A sliding arm stops a cabinet's door at 110 degrees, and its pivot, an M4 weld stud with a 14 mm bush flange round it, needs a seat in the steel body's lower right corner. From the body's centreline and back: the stud stands 92 right and 184 forward, over a 1.5 mm floor lip that runs from 177 to 194.7 forward; the side wall's inner face is 198.5 right, and from it a flange, 175.5 to 177 forward, leads inward to a side lip whose inner face is 178.5 right; the shut door's foam begins 193 forward. A 50 N push on the open door's edge makes the arm pull with 50 x 391/64 = 305 N, to the right and 42 degrees forward, 3.5 mm above the bush's seat; 2,000 a year, in a splashed room.

The arm's pull of 305 N must get from a small stud into the body without bending the thin floor lip. A flat plate does that, welded on top of the lip and to the side wall, toward which most of the pull points.

I cut it by laser from 3 mm DC01, which takes both the welds and the stud, and coat it with the body. The pull acts 3.5 mm above the seat, and so 5 mm above the middle of the plate's thickness. On a strip as wide as the bush's flange that gives 305 x 5 / (14 x 3²/6) = 73 MPa in bending. At the lip's own 1.5 mm, with a lever of 4.25 mm, it would be about 250, which so soft a steel may not stand.

The plate starts 78 right of centre, 7 mm beyond the bush's flange, and widens toward the side wall, which it meets over 21 mm. A notch takes it round the side flange with 1.5 mm to spare. Its front edge stops 1 mm short of the door's foam.

The part in build123d (millimetres):

```python
"""Stay gusset. Welded on the floor's lip and to the side wall, into which it leads the stay's pull."""

from build123d import *

WIDTH = 400
SHEET, BEND = 1.5, 1.5
FOLD = SHEET + BEND
BODY_DEPTH = 177
RIM = 20
GUSSET, GUSSET_TIP, GUSSET_HEEL, GUSSET_DEPTH = 3, 78, 165, (150, 192)

(back, front), lip, wall, flange = GUSSET_DEPTH, WIDTH / 2 - RIM - SHEET, WIDTH / 2 - SHEET, BODY_DEPTH - FOLD
with BuildPart() as gusset:
    with BuildSketch() as blank:
        Polygon((GUSSET_TIP, -front), (lip, -front), (lip, -flange), (wall, -flange), (wall, -back), (GUSSET_HEEL, -back), (GUSSET_TIP, -flange), align=None)
        fillet(blank.vertices(), BEND)
    extrude(amount=GUSSET)

result = gusset.part
```
